This piece carries the air cooler of a helium compressor, about 1 kg, on the cabinet floor and stops the fan's air from slipping under the fins. From the cooler's centre on the floor, with y along the air flow, the fins cover 220 × 52 mm and start 34 mm up; twelve copper tubes pass down at x = ±16, ±48 and ±80, y = ±12, put in at 7.5 mm and then expanded to 8 mm to grip, and their U-bends hang to 6 mm above the floor. The floor has M4 threads at x = ±121, y = ±15, and a shroud 220 mm wide inside, open down to the floor, ends at y = -26.5; the cabinet is rolled about, and 300 are made yearly.

The U-bends need a free space below the fins, and the same space would let air bypass them. One folded piece deals with both.

It is a hat section, 220 mm over the legs and 34 mm high, so the bends hang freely inside it. An apron folds down from its upstream edge to 1 mm above the floor and turns the air up into the fins. The apron also stiffens the long top between the legs. It is 208 mm long and ends 3.6 mm before the leg bends, so the folds don't run into each other.

The twelve holes are 7.9 mm. A 7.5 mm tube goes in with 0.4 mm of play, and at 8 mm it grips the plate, so the tubes themselves hold the cooler down. The feet reach 18 mm beyond the legs and have 5 mm holes for the M4 screws.

Galvanised 1.2 mm sheet, laser-cut and bent, needs no paint inside a cabinet and no tooling for 300 a year.

The model, in CadQuery:

```python
"""Lower end plate."""

import math

import cadquery as cq

UNDER = 50                                    # room for the castors
THIN, THICK = 1.2, 2                          # the two sheets; inside bend radius = thickness
FLOOR = UNDER + THICK
FOOT = 18
COOLER = (220, 52)
FIN_Z = 86
COIL_D = 8
COIL_PITCH = 32
ROW_GAP = 24
COIL_HOLE = COIL_D - 0.1
COIL_XS = [COIL_PITCH * (k - 2.5) for k in range(6)]
COIL_HOLES = [(x, y) for y in (-ROW_GAP / 2, ROW_GAP / 2) for x in COIL_XS]
COOLER_FEET = [(sx * (COOLER[0] / 2 + 11), sy * 15) for sx in (-1, 1) for sy in (-1, 1)]


def flange(middle, out, length, height, t, way=(0, 0, 1)):
    """A square bend and its leg. It begins at middle, on the plate's outside face, and rises along way."""
    s = math.sqrt(0.5)
    plane = cq.Plane(middle, out, cq.Vector(out).cross(cq.Vector(way)))
    return (
        cq.Workplane(plane)
        .moveTo(0, 0)
        .threePointArc((2 * t * s, 2 * t * (1 - s)), (2 * t, 2 * t))
        .lineTo(2 * t, height)
        .lineTo(t, height)
        .lineTo(t, 2 * t)
        .threePointArc((t * s, t * (2 - s)), (0, t))
        .close()
        .extrude(length / 2, both=True)
    )


def hat(half, height, t, width):
    """A hat section that stands on z = 0; half and height are to its outside."""
    x, z = half - t, height - t

    def bends(*levels):
        return lambda e: abs(e.Center().x) < half + t / 2 and any(
            abs(e.Center().z - level) < 0.01 for level in levels
        )

    return (
        cq.Workplane("XZ")
        .polyline([
            (-half - FOOT, 0), (-x, 0), (-x, z), (x, z), (x, 0), (half + FOOT, 0),
            (half + FOOT, t), (half, t), (half, height), (-half, height), (-half, t), (-half - FOOT, t),
        ])
        .close()
        .extrude(width / 2, both=True)
        .edges("|Y").filter(bends(0, height)).fillet(2 * t)
        .edges("|Y").filter(bends(t, z)).fillet(t)
    )


h = FIN_Z - FLOOR
plate = (
    hat(COOLER[0] / 2, h, THIN, COOLER[1])
    .union(flange((0, -COOLER[1] / 2, h), (0, -1, 0), COOLER[0] - 12, h - 1, THIN, (0, 0, -1)))
    .faces(">Z").workplane(origin=(0, 0, 0))
    .pushPoints(COIL_HOLES).hole(COIL_HOLE)
    .pushPoints(COOLER_FEET).hole(5)
)

result = plate
```
